Ten small worm gears in a robot hand each need a radial bearing at the closed end of the worm: 1,000 a year.

All distances run along the worm's axis from the wheel's mid plane.
- Housing: aluminium, bore 5.5 mm, ending in a flat floor at 6.0 mm with a 0.5 mm radius in the corner. The bearing goes in from the open end and must stay put.
- Worm: steel journal 3.585 mm in diameter, from 2.7 to 5.5 mm, with a 0.15 mm chamfer at its end. A thrust washer, 3.4 mm across and 0.5 thick, lies between its end and the floor.
- Wheel: 12.6 mm over its teeth, axis 7.65 mm from the worm's; it must not touch.
- Load: up to 155 N radially, 600 rpm, grease, short bursts.

Between journal and bore there is less than 1 mm, too little for rollers that would bear 155 N. A plain ring of phosphor bronze fits: 3.6 mm inside, 5.48 outside. The 0.02 mm left in the bore is for retaining compound, which avoids a press fit that would close the hole.

I want all the length I can get. The ring starts at 4.1 mm, where its edge is 0.1 mm from the wheel's teeth, and runs 1.9 mm to the floor. It holds 1.4 mm of journal, of which the 0.15 mm chamfers at the ring's mouth and the journal's end leave 1.1 mm to bear, so the pressure is 155/(3.6 × 1.1) = 39 MPa. That is acceptable for greased bronze in short bursts. The rest of the hole simply houses the thrust washer.

The outer corner at the floor has a 0.55 mm chamfer, so the ring seats on the floor and not on the 0.5 mm radius. Turned and reamed in one chucking, both diameters run true.

The part in CadQuery (millimetres):

```python
"""Medium bush. z runs along the worm's axis toward the floor, from the ring's end by the wheel, which lies 4.1 mm from the wheel's mid plane."""

import cadquery as cq

BOND_FIT = 0.02
END_PLAY, WASHER_T = 0.005, 0.5  # END_PLAY is the worm's play at each end
EDGE_BREAK = 0.15
BUSH_CHAMFER = 0.55

bore, journal, worm_end, bush_start = 5.5, 3.6, 5.5, 4.1
floor = worm_end + END_PLAY + WASHER_T
bush_l = floor - bush_start


def turned(*points):
    """A half section (radius, z), ready to revolve about z."""
    return cq.Workplane("XZ").polyline(points).close()


outer, inner = (bore - BOND_FIT) / 2, journal / 2

result = turned(
    (inner + EDGE_BREAK, 0),
    (outer, 0),
    (outer, bush_l - BUSH_CHAMFER),
    (outer - BUSH_CHAMFER, bush_l),
    (inner, bush_l),
    (inner, EDGE_BREAK),
).revolve(360, (0, 0, 0), (0, 1, 0))
```
